One belt in a wafer robot's turning drive is tensioned by a smooth roller on its back, and the roller needs a support that also sets the tension. The roller is a 12 × 32 × 10 mm ball bearing. It stands over a flat aluminium plate with one M4 thread, 9.5 mm deep, and the 9 mm belt's lower edge runs 17.5 mm above that plate. The roller's centre must be able to shift 3 mm across the belt, and be set and locked from above. The belt loads it sideways with up to 250 N. We build 300 robots a year.

An eccentric gives adjustment and clamping with one screw. The 4.5 mm screw hole is drilled 1.5 mm off centre, so half a turn moves the roller by 3 mm. A 2.5 mm hole in the top takes a rod for turning it, clear of the screw's head.

The foot is 15 mm in diameter and 17 mm high, so it carries only the bearing's inner ring and sets the roller 0.5 mm below the belt's edge. The journal above is 10 mm long, with 0.02 mm of play for retaining compound.

The belt pulls 22 mm above the plate: 250 × 22 = 5.5 N m. The foot's nearest edge is 5.8 mm from the screw, so about 950 N of clamping stops it tipping. Friction must also keep the foot from sliding, which would slacken the belt: at a coefficient of 0.15 that takes 250 / 0.15 = 1.7 kN. An M4 can give over 2 kN, so it holds, but only with the screw fully tightened, to about 2 N m. It is turned from 303, which cuts easily, and the two holes are drilled afterwards.

CAD program (CadQuery, mm):

```python
"""Theta idler pin."""

import cadquery as cq

CLEAR = {2: 2.4, 2.5: 2.9, 3: 3.4, 4: 4.5, 5: 5.5}
B6201_BORE, B6201_WIDTH = 12, 10
BOND = 0.02  # play of a seat for retaining compound
BELT_PLAY = 0.5  # to the flange under a belt
CARRIAGE_Z, CARRIAGE_T = 110, 15
DECK_Z = CARRIAGE_Z + CARRIAGE_T
SPLINE_NUT_L = 32
SPLINE_NUT_Z = CARRIAGE_Z - 1
PULLEY_FLANGE_T = 1
IDLER_TRAVEL = 3
CARRIAGE_BELT_Z = SPLINE_NUT_Z + SPLINE_NUT_L + PULLEY_FLANGE_T + BELT_PLAY
THETA_FOOT = CARRIAGE_BELT_Z - BELT_PLAY - DECK_Z
EDGE = 0.2

result = (
    cq.Workplane("XY")
    .circle(15 / 2)
    .extrude(THETA_FOOT)
    .edges("%CIRCLE")
    .chamfer(EDGE)
    .faces(">Z")
    .workplane()
    .circle((B6201_BORE - BOND) / 2)
    .extrude(B6201_WIDTH)
    .faces(">Z")
    .edges()
    .chamfer(EDGE)
    .faces(">Z")
    .workplane(origin=(0, 0, 0))
    .pushPoints([(-IDLER_TRAVEL / 2, 0)])
    .hole(CLEAR[4])
    .faces(">Z")
    .workplane(origin=(0, 0, 0))
    .pushPoints([(3.6, 0)])
    .hole(2.5, 8)
)
```
